Closing the left end of a grinder's table cylinder, this head seals the rod, passes 7 l/min at 14 bar, and must stop 150 kg from 18.5 m/min within 9 mm, at an estimated peak of 2.5 kN. From the cylinder's axis and the tube's left end, in mm: the tube's bore is 25 and its spigot 32, with an O-ring 6 from the end; the piston stops at the tube's end, its 17.9 boss reaching 10 beyond; a 12 rod leaves through a 20 x 5 seal and an M24 x 1.5 gland, seated 46 out with its nose at 28; the saddle's pad lies 20 below, with M6 threads 23 out and 16 to each side, and a 6 dowel, 8 proud, 34 out and 24 forward. The G1/8 hose comes from the right, 25 forward and 12 down; a rack passes 33 forward, from about axis level up, the handwheel's pinion turns below it with its end 34 forward, and 60 heads are needed yearly.

One block has to join tube, rod seal, oil port and cushion, so it is milled and bored from iron bar.

- **Tube:** a 32 mm socket, 14 mm deep, takes the spigot. Behind its lead-in, the wall is at least 4 mm. Braking puts 2500 N on the 239 mm² round the boss: 10.5 x 32 / 8 = 42 N/mm².
- **Cushion:** behind the socket lies an 18 mm room, 16 mm deep. The piston's boss enters it with 0.05 mm of play all round, and the oil trapped outside the boss brakes the table.
- **Oilway:** a 5 mm cross drilling opens into this room from 10.5 mm on, just beyond the boss's end, so the boss never covers it.
- **Thrust:** the dowel takes the peak, not the screws in their clearance holes. Oil also gets behind the tube's end, as far as its O-ring, and so presses on the socket's whole floor round the room: 10.5 x 550 mm² = 5800 N. On the iron that is 5800 / (6 x 8) = 121 N/mm², far below what crushes it. In the dowel it is 5800 / 28.3 = 205 N/mm² of shear, so the dowel must be a hardened one.
- **Front:** it bulges to 32.5 mm for the port, then slopes back above it. A straight front would pass the rack with only 0.5 mm. The bulge itself clears the pinion's end by 1.5 mm, so it can't grow.

The model, in CadQuery:

```python
"""Left cylinder head, from the middle of the cylinder's axis: the tube's left end lies at x = -254, and forward is -y."""

import cadquery as cq

CLEARANCE = {3: 3.4, 4: 4.5, 5: 5.5, 6: 6.6, 8: 9, 10: 11, 12: 13.5}

G_EIGHTH = 9.73
TABLE_STROKE = 483
PORT_DEEP, PLUG_HOLE = 11.5, 8.5  # tapped for a fitting, and for the plug of a drilling
ROD_HIGH = 20
ROD_D = 12
PISTON = 25
CYLINDER_HALF, CYLINDER_END, CYLINDER_SIDE, CYLINDER_SOCKET = (TABLE_STROKE + PISTON) / 2, 46, 22, (32, 14)
CYLINDER_HEAD = (CYLINDER_HALF - CYLINDER_SOCKET[1], CYLINDER_HALF + CYLINDER_END)
CYLINDER_PORT = (-CYLINDER_HEAD[0], -25, -12)
CYLINDER_DRILLING, CYLINDER_OILWAY = (-(CYLINDER_HALF + 13), CYLINDER_SIDE, -9.5), (30, 48)  # from the port, from the plug
CYLINDER_SCREWS = [(-(CYLINDER_HALF + 23), t * 16) for t in (-1, 1)]
CYLINDER_DOWEL_PLACE, CYLINDER_DOWEL = (-(CYLINDER_HALF + 34), -24, -ROD_HIGH), (6, 16)  # it takes the cushion's thrust
CUSHION_ROOM = (18, 16)
ROD_GLAND_THREAD = (24, 1.5, 0, -11)
ROD_GLAND_HOLE = 14
ROD_SEAL = (20, 5)
ROD_SEAL_DEEP = 24
OILWAY = 5

inner, outer = -CYLINDER_HEAD[0], -CYLINDER_HEAD[1]
front = CYLINDER_PORT[1] - 7.5

head = (
    cq.Workplane("YZ", origin=(outer, 0, 0))
    .polyline([
        (CYLINDER_SIDE, -ROD_HIGH),
        (CYLINDER_SIDE, ROD_HIGH),
        (-CYLINDER_SIDE, ROD_HIGH),
        (front, -4),
        (front, -ROD_HIGH),
    ])
    .close()
    .extrude(inner - outer)
    .edges(cq.selectors.NearestToPointSelector(((inner + outer) / 2, front, -4)))
    .fillet(4)
    .edges("|X and (>Y or >Z or <Z)")
    .fillet(1)
)

# the rod's gland, seal and bore, the cushion's room and the tube's socket
socket_floor = inner - CYLINDER_SOCKET[1]
cushion_floor = socket_floor - CUSHION_ROOM[1]
rod_bore = (
    cq.Workplane("XY")
    .polyline([
        (outer, 0),
        (outer, ROD_GLAND_THREAD[0] / 2),
        (outer + ROD_GLAND_HOLE, ROD_GLAND_THREAD[0] / 2),
        (outer + ROD_GLAND_HOLE, ROD_SEAL[0] / 2),
        (outer + ROD_SEAL_DEEP, ROD_SEAL[0] / 2),
        (outer + ROD_SEAL_DEEP, (ROD_D + 0.4) / 2),
        (cushion_floor, (ROD_D + 0.4) / 2),
        (cushion_floor, CUSHION_ROOM[0] / 2),
        (socket_floor, CUSHION_ROOM[0] / 2),
        (socket_floor, CYLINDER_SOCKET[0] / 2),
        (inner - 1, CYLINDER_SOCKET[0] / 2),
        (inner, CYLINDER_SOCKET[0] / 2 + 1),
        (inner, 0),
    ])
    .close()
    .revolve(360, (0, 0, 0), (1, 0, 0))
)
head = head.cut(rod_bore)

# the port
port = cq.Workplane("YZ", origin=CYLINDER_PORT)
head = head.cut(port.circle(G_EIGHTH / 2).extrude(-PORT_DEEP))
port = cq.Workplane("YZ", origin=CYLINDER_PORT)
head = head.cut(port.circle((OILWAY + 1) / 2).extrude(-CYLINDER_OILWAY[0]))

# the drilling and its plug's hole
deep = CYLINDER_OILWAY[1]
drilling = (
    cq.Workplane("XY", origin=CYLINDER_DRILLING)
    .polyline([
        (0, 0),
        (6 / 2, 0),
        (6 / 2, -PLUG_HOLE),
        (OILWAY / 2, -PLUG_HOLE),
        (OILWAY / 2, -deep),
        (0, -deep - 0.3 * OILWAY),
    ])
    .close()
    .revolve(360, (0, 0, 0), (0, 1, 0))
)
head = head.cut(drilling)

# screws and dowel
screws = (
    cq.Workplane("XY", origin=(0, 0, ROD_HIGH))
    .pushPoints(CYLINDER_SCREWS)
    .circle(CLEARANCE[6] / 2)
    .extrude(-2 * ROD_HIGH)
)
dowel = (
    cq.Workplane("XY", origin=CYLINDER_DOWEL_PLACE)
    .circle(CYLINDER_DOWEL[0] / 2)
    .extrude(CYLINDER_DOWEL[1] / 2 + 3)
)
head = head.cut(screws).cut(dowel)

result = head
```
